The tilting frame of a riddling machine rests on two wheels, and this member joins them along the frame's foot. Positions are from its middle. Wheel plates 15 mm thick close its ends, with their outer faces at ±1,457; the wheels run at ±1,487 and bear up to 18.5 kN each. Uprights of 60 × 120 mm are welded on top, centred at ±570 and ±1,130, with the plates that carry the crates between them. Between the inner uprights the member may have to take about 9 kN m of bending by itself. A junction box plate and two cable eyes are also welded on. It works in a damp cellar, and we build 120 frames a year.

Bending comes from changing directions as the frame tilts, so a square tube suits it. I check two places. At the outer upright's face the wheel acts 327 mm out: 18.5 kN × 327 mm = 6.1 kN m. In the middle it is 9 kN m. A 120 × 120 × 4 tube has a modulus of about 67 cm³, so the middle sees 134 MPa and the overhang 90. S355 carries that with room for the welds. The 120 mm side also matches the uprights' depth, so their faces lie flush. The beam's top is flat over only 104 mm, though: the uprights' front and back walls stand over its rounded corners, and the welder must fill the groove there, which is about 2 mm high at the walls' inner faces and 8 mm at the outer.

It is sawn to 2,884 mm, the distance between the wheel plates. These shut it tight, so a 6 mm hole in the back wall lets hot air out during welding. Paint follows once the whole frame is welded.

CAD program (FreeCAD, mm):

```python
"""Lower beam. It lies along z from one end, so its middle is at z = 1442; +x is up and -y is the back."""

import FreeCAD as App
import Part
from FreeCAD import Vector

TUBE = (120, 120, 4, 8)                                # tubes: width, height, wall, corner radius
VENT_D = 6
LOWER_L = 2884


def through_front(section, places, d):
    """Holes through the -y wall of a tube, or through a flat bar, at (x, z)."""
    wall = section[2] if len(section) == 4 else section[1]
    return [(Vector(x, -section[1] / 2, z), Vector(0, 1, 0), d, wall + 1) for x, z in places]


def vent(section, z):
    """Lets the hot air out of a tube that is welded shut at both ends."""
    return through_front(section, [(0, z)], VENT_D)


def rounded_bar(width, height, radius, length):
    """A solid bar along z, centred on the axis, with its long edges rounded."""
    bar = Part.makeBox(width, height, length, Vector(-width / 2, -height / 2, 0))
    long_edges = [e for e in bar.Edges if abs(e.BoundBox.ZLength - length) < 0.01]
    return bar.makeFillet(radius, long_edges)


LOWER_BEAM_VENT = vent(TUBE, LOWER_L / 2)
section = TUBE
length = LOWER_L
holes = LOWER_BEAM_VENT

width, height, wall, radius = section
part = rounded_bar(width, height, radius, length)
part = part.cut(rounded_bar(width - 2 * wall, height - 2 * wall, radius - wall, length))
for point, way, d, depth in holes:
    part = part.cut(Part.makeCylinder(d / 2, depth, point, way))

result = part
Part.show(result)
```
